One sleeve joins an extruder screw to its gear and passes the screw's thrust to a bearing. Loads: 21 N m and 11 kN. All stations are in mm from the face on which the screw's Ø19.85 collar bears, toward the drive.

- Screw shank: Ø11.97, 21 long, key 4 × 4 × 18, drawn in by an M5 bolt from the far end.
- 0 to 19: inside a fixed bore of 20. 19 to 24: lip seal for a 20 mm shaft.
- 26 to 33: ball bearing, bore 25.
- 38.5 to 41.5: gear web, bore 28, with six M4 screws at radius 18 coming from the screw's side.
- From 47.5: thrust bearing's shaft washer, 25 × 42 × 3, pushed toward the drive.
- 60 to 67: ball bearing, bore 20. The bolt's washer must clamp its inner ring.
- Runs in grease at up to 60 rpm; 150 a year.

Everything that must run true with the screw sits on this sleeve, so it is one turned piece of 42CrMo4, with nose and journals ground.

The diameters rise from both ends to a flange, so each ring goes on from its own side. The nose is 19.85 for the fixed bore and the seal. Journals of 25.01 and 20.01 hold the inner rings tight. The flange, Ø46 × 6, takes the gear's screws on one face and backs the 42 mm washer out to its edge, less the six threads, on the other.

The collar bears on about 135 mm² of the nose's face, so 11 kN gives about 80 MPa. The key carries 21 N m / 6 mm = 3.5 kN on 1.5 × 14 mm, or 167 MPa. Both are moderate for this steel. The keyway is broached right through; at the nose about 1.9 of wall remains outside its corners.

The sleeve is 66.7 long, 0.3 short of the last bearing's face, so the bolt's washer presses on the ring and not on the sleeve.

The part in CadQuery (millimetres):

```python
"""Coupling."""

from math import cos, radians, sin
import cadquery as cq


def polar(radius, angle, centre=(0, 0)):
    return centre[0] + radius * cos(radians(angle)), centre[1] + radius * sin(radians(angle))


EDGE = 0.5  # lead-in chamfer of seats and shaft ends

Y_PLATE = 5
Y_COUPLING, Y_JOURNAL, Y_GEAR = 38, 12.5, 3.5  # the coupling's nose, on which the screw's thrust collar bears, the end of its lower journal, the gear's face
LOWER_BEARING = (25, 37, 7, 28.8)
UPPER_BEARING = (20, 32, 7, 23.8)
THRUST_BEARING = (25, 42, 11)
TIGHT = 0.01
BORE = 20
SHANK_D = 12
KEY = 4
KEYWAY_TO = 7.8
SCREW_D = BORE - 0.15
GEAR_BORE = 28
GEAR_WEB = 3
GEAR_WEB_AT = 4
COUPLING_FLANGE_D, COUPLING_FLANGE_T, COUPLING_SHOULDER = 46, 6, 23
COUPLING_NOSE, COUPLING_FLANGE = Y_COUPLING - Y_JOURNAL, Y_COUPLING - Y_GEAR + GEAR_WEB_AT + GEAR_WEB
Y_THRUST = Y_COUPLING - COUPLING_FLANGE - COUPLING_FLANGE_T
Y_UPPER = -22
COUPLING_L = Y_COUPLING - Y_UPPER + UPPER_BEARING[2] - 0.3
GEAR_POINTS = [polar(18, 30 + 60 * k) for k in range(6)]
COUPLING_OUTSIDE = [(SCREW_D - 1.2, 0), (SCREW_D, 1.5), (SCREW_D, COUPLING_NOSE), (LOWER_BEARING[0] - 2 * EDGE, COUPLING_NOSE), (LOWER_BEARING[0] + TIGHT, COUPLING_NOSE + EDGE),
                    (LOWER_BEARING[0] + TIGHT, Y_COUPLING - Y_PLATE), (GEAR_BORE - 0.03, Y_COUPLING - Y_PLATE), (GEAR_BORE - 0.03, COUPLING_FLANGE), (COUPLING_FLANGE_D, COUPLING_FLANGE),
                    (COUPLING_FLANGE_D, Y_COUPLING - Y_THRUST), (THRUST_BEARING[0] + TIGHT, Y_COUPLING - Y_THRUST),
                    (THRUST_BEARING[0] + TIGHT, Y_COUPLING - Y_THRUST + 5), (COUPLING_SHOULDER, Y_COUPLING - Y_THRUST + 7), (COUPLING_SHOULDER, Y_COUPLING - Y_UPPER),
                    (UPPER_BEARING[0] + TIGHT, Y_COUPLING - Y_UPPER), (UPPER_BEARING[0] + TIGHT, COUPLING_L - EDGE), (UPPER_BEARING[0] - 2 * EDGE, COUPLING_L)]
COUPLING_INSIDE = [(SHANK_D + 2 * EDGE, 0), (SHANK_D, EDGE), (SHANK_D, COUPLING_L)]
COUPLING_TAP_D = 4  # a tapped hole is drawn at its major diameter


def half_section(outside, inside):
    """The section of a turned piece, from its (diameter, z) points."""
    return cq.Workplane("XZ").polyline([(d / 2, z) for d, z in outside + inside[::-1]]).close()


keyway = cq.Workplane("XY").box(KEYWAY_TO, KEY, COUPLING_L, centered=(False, True, False))

gear_screws = (
    cq.Workplane("XY", origin=(0, 0, COUPLING_FLANGE))
    .pushPoints(GEAR_POINTS)
    .circle(COUPLING_TAP_D / 2)
    .extrude(COUPLING_FLANGE_T)
)

coupling = (
    half_section(COUPLING_OUTSIDE, COUPLING_INSIDE)
    .revolve(360, (0, 0, 0), (0, 1, 0))
    .cut(keyway)
    .cut(gear_screws)
)

result = coupling
```
